The pump of a pool robot blows its water out through the roof. This part ducts the propeller, straightens the jet and keeps fingers out. Datum: pump axis; heights above the pool floor, in mm.

- Sits on a roof at 282, flat to y = ±53, then bending down at 39 radius. The roof has a 103.6 hole on the axis.
- Screw bosses for 4.2 screws lie flush with the roof at (±59, ±35).
- The propeller is 70 across. Its blades lie between 259 and 268, and its screw head ends at 274.4. It turns at 2,800 rpm and moves 284 L/min.
- The pump housing below ends at 241.
- Two 6 mm holes in the roof at (±62, 0) release trapped air, which must escape through this part.
- A 5.6 mm probe must not reach the blades from above.
- Top no higher than 350.
- Sun and chlorinated water.
- 30,000 a year.

The duct has to stay close to the blade tips, so I make it one piece with the cap: 73 mm across at its narrowest, which leaves about 1.7 mm round the propeller. It reaches down to 256, below the blades. Above 280 the throat opens to 96 mm.

At that step stand the guard and the straighteners. Low rings round a 15 mm hub keep every gap to 5.0 mm or less, so the 5.6 mm probe stops there. Eight radial vanes, 12 mm high, take out the swirl and tie the rings to the throat.

Four corner pockets let the screws go in from above and land near the roof. Each has a 3 mm slit in its inner wall, through which the air from the roof's holes leaves.

It is moulded in ASA for the sun, with a 2.5 mm skin. The pocket walls lean 3.3°, because the mould's halves shut on each other at the slits.

CAD program (CadQuery, mm):

```python
"""Outlet cap."""

import math
import cadquery as cq

DRAFT = 0.7
SHUT_OFF = 3.3
CORNER_R = 1  # of inside corners
CLEAR = 4.5
TOP = 288
HOOD_END = 116
FLANK = [(145.4, 0, 0), (143, 176, 30), (79, TOP, 45)]
HOOD_INSET = 6
HOOD_TOP = TOP - HOOD_INSET
VENT_SLIT = 3
CAP_TOP, CAP_PLAN, CAP_FRONT = 307, [(77, -65, 22), (82, 0, 200), (77, 65, 22)], [(90, 250, 0), (90, 285, 0), (61, 307, 42)]
CAP_POCKET, CAP_SCREW, GRIP_RIBS = [(54, 20, 3), (73, 23, 3), (67, 51, 8), (42, 45, 3)], (59, 35), (57, 61, 65, 69, 73)
THROAT_D, THROAT_WAIST, THROAT_MOUTH, RING_D, INNER_RING_D, VANES = 96, 280, 256, 57, 43, 8
DUCT_D, GUARD_HUB, GUARD_RINGS = 73, 15, (13.2, 32.5)


def slope(degrees):
    return math.tan(math.radians(degrees))


def mirrored(half):
    """The corners of a symmetric outline, from those of its right half."""
    return [*half, *((-u, *rest) for u, *rest in half[::-1])]


def rectangle(u0, u1, v0, v1, radius=0):
    return [(u0, v0, radius), (u1, v0, radius), (u1, v1, radius), (u0, v1, radius)]


def outline(corners, inset=0.0):
    """A wire through corners (u, v, radius) that run anticlockwise, drawn in by inset."""
    points, bends = [cq.Vector(u, v, 0) for u, v, _ in corners], []
    for k, (point, (*_, radius)) in enumerate(zip(points, corners)):
        a, b = (point - points[k - 1]).normalized(), (points[(k + 1) % len(points)] - point).normalized()
        turn = math.atan2(a.cross(b).z, a.dot(b))
        point = point + cq.Vector(0, 0, 1).cross(a + b) * (inset / (1 + a.dot(b)))
        reach = max(radius - math.copysign(1, turn) * inset, 0.3) * math.tan(abs(turn) / 2) if radius else 0
        bends.append((point - a * reach, a, point + b * reach))
    edges = []
    for k, (start, heading, end) in enumerate(bends):
        edges.append(cq.Edge.makeLine(bends[k - 1][2], start))
        if start != end:
            edges.append(cq.Edge.makeTangentArc(start, heading, end))
    return cq.Wire.assembleEdges(edges)


def prism(corners, z0, z1, draft=DRAFT, inset=0.0, on=cq.Plane.XY()):
    """An outline drawn from z0 to z1, narrowing by the draft."""
    base = outline(corners, inset).moved(cq.Location(cq.Vector(0, 0, z0)))
    if draft:
        lean = abs(z1 - z0) * slope(draft)
        end = outline(corners, inset + lean).moved(cq.Location(cq.Vector(0, 0, z1)))
        solid = cq.Solid.makeLoft([base, end], True)
    else:
        solid = cq.Solid.extrudeLinear(base, [], cq.Vector(0, 0, z1 - z0))
    return cq.Workplane(obj=solid.moved(cq.Location(on)))


def peg(d, z0, z1, draft=DRAFT):
    """A round boss: d across at z0, narrowing by the draft toward z1."""
    length = abs(z1 - z0)
    return cq.Workplane(
        obj=cq.Solid.makeCone(d / 2, d / 2 - length * slope(draft), length, cq.Vector(0, 0, z0), cq.Vector(0, 0, z1 - z0))
    )


def turned(points):
    """Revolves a section of points (radius, z) about Z."""
    return cq.Workplane("XZ").polyline(points).close().revolve(360, (0, 0, 0), (0, 1, 0))


def around(rib, count, start):
    """Copies of a rib, evenly spaced about Z."""
    return cq.Workplane().newObject(
        [rib.rotate((0, 0, 0), (0, 0, 1), start + k * 360 / count).val() for k in range(count)]
    )


def tunnel(corners, inset, half=HOOD_END):
    """An outline of the side view, drawn straight across the robot."""
    return prism(mirrored(corners), -half, half, 0, inset, cq.Plane.YZ())


def cap_pockets():
    right = [CAP_POCKET, [(u, -v, r) for u, v, r in CAP_POCKET[::-1]]]
    return [*right, *([(-u, -v, r) for u, v, r in pocket] for pocket in right)]


def cap_form(depth):
    """The cap's solid form at that depth under its skin."""
    return (
        prism(mirrored(CAP_PLAN), HOOD_TOP - 12 - depth, CAP_TOP + 5, draft=3, inset=depth * 1.05 - 0.6)
        .intersect(prism(mirrored(CAP_FRONT), -80, 80, draft=0, inset=depth, on=cq.Plane.XZ()))
        .edges("not |Y")
        .filter(lambda e: e.BoundingBox().zmin > 285)  # the rim of the crown
        .fillet(5 - depth)
    )


def cap_vents(core):
    """A slit in each pocket's inner wall, up to the cap's skin, through which the body's air leaves."""
    a, b = cq.Vector(*CAP_POCKET[0][:2], 0), cq.Vector(*CAP_POCKET[-1][:2], 0)
    wall = cq.Plane((a + b) * 0.5, b - a, cq.Vector(0, 0, 1))
    slit = prism(rectangle(-VENT_SLIT / 2, VENT_SLIT / 2, -1.8, 3), HOOD_TOP - 1, CAP_TOP, on=wall).intersect(core)
    pair = slit.union(slit.mirror("XZ"))
    return pair.union(pair.rotate((0, 0, 0), (0, 0, 1), 180))


bore, duct, floor = THROAT_D / 2, DUCT_D / 2, HOOD_TOP + 2.5
form, core = cap_form(0), cap_form(2.5)

ribs = cq.Workplane()
for radius in GRIP_RIBS:
    ribs = ribs.union(turned([(radius - 1, 285), (radius + 1, 285), (radius + 0.6, 310), (radius - 0.6, 310)]))
ribs = ribs.intersect(prism(rectangle(-90, 90, -16, 16), 280, 312)).intersect(form.translate((0, 0, 0.9)))

hollow = core.union(tunnel(FLANK, HOOD_INSET))
for pocket in cap_pockets():
    hollow = hollow.cut(prism(pocket, CAP_TOP, HOOD_TOP, draft=SHUT_OFF, inset=-2))
hollow = hollow.union(cap_vents(core))

part = form.union(ribs).cut(hollow)
part = part.union(peg(THROAT_D + 8.8, CAP_TOP - 2, THROAT_WAIST - 2.5, draft=2))
part = part.union(peg(DUCT_D + 6.4, THROAT_WAIST, THROAT_MOUTH))  # the impeller's duct
part = part.cut(
    turned([(0, THROAT_MOUTH - 1), (duct + 1.8, THROAT_MOUTH - 1), (duct + 0.3, THROAT_MOUTH + 3), (duct, THROAT_WAIST), (bore, THROAT_WAIST), (bore + 2, CAP_TOP + 1), (0, CAP_TOP + 1)])
)
part = (
    part.edges("%CIRCLE")
    .filter(lambda e: abs(e.radius() - bore) < 0.01 or abs(e.radius() - duct - 3.2) < 0.1 or abs(e.radius() - bore - 4.4) < 0.1)
    .fillet(1.3)
)
for pocket in cap_pockets():
    part = part.cut(prism(pocket, CAP_TOP + 1, floor, SHUT_OFF).faces("<Z").edges().fillet(CORNER_R))
part = part.cut(
    cq.Workplane("XY", origin=(0, 0, HOOD_TOP - 1))
    .rarray(2 * CAP_SCREW[0], 2 * CAP_SCREW[1], 2, 2)
    .circle(CLEAR / 2)
    .extrude(floor - HOOD_TOP + 2)
)
for d, top in (RING_D, CAP_TOP - 3), (INNER_RING_D, CAP_TOP - 7):
    part = part.union(turned([(d / 2 - 2.6, THROAT_WAIST), (d / 2, THROAT_WAIST), (d / 2 - 0.4, top), (d / 2 - 2.2, top)]))
# vanes that stop the swirl
part = part.union(around(prism(rectangle(3, INNER_RING_D / 2 - 1, -0.8, 0.8), THROAT_WAIST, THROAT_WAIST + 3), VANES, 180 / VANES))
part = part.union(around(prism(rectangle(INNER_RING_D / 2 - 1.5, bore + 1.5, -1.1, 1.1), THROAT_WAIST, THROAT_WAIST + 12), VANES, 180 / VANES))
part = part.union(peg(GUARD_HUB, THROAT_WAIST, THROAT_WAIST + 3.5))
for radius in GUARD_RINGS:  # no gap over the impeller is wider than 5, so a child's finger (5.6) stays out
    part = part.union(
        turned([(radius - 0.7, THROAT_WAIST), (radius + 0.7, THROAT_WAIST), (radius + 0.5, THROAT_WAIST + 3.5), (radius - 0.5, THROAT_WAIST + 3.5)])
    )
part = part.union(around(prism(rectangle(RING_D / 2 - 1.5, RING_D / 2 + 2.5, -1.4, 1.4), THROAT_WAIST, CAP_TOP - 7), 2 * VANES, 90 / VANES))

result = part
```
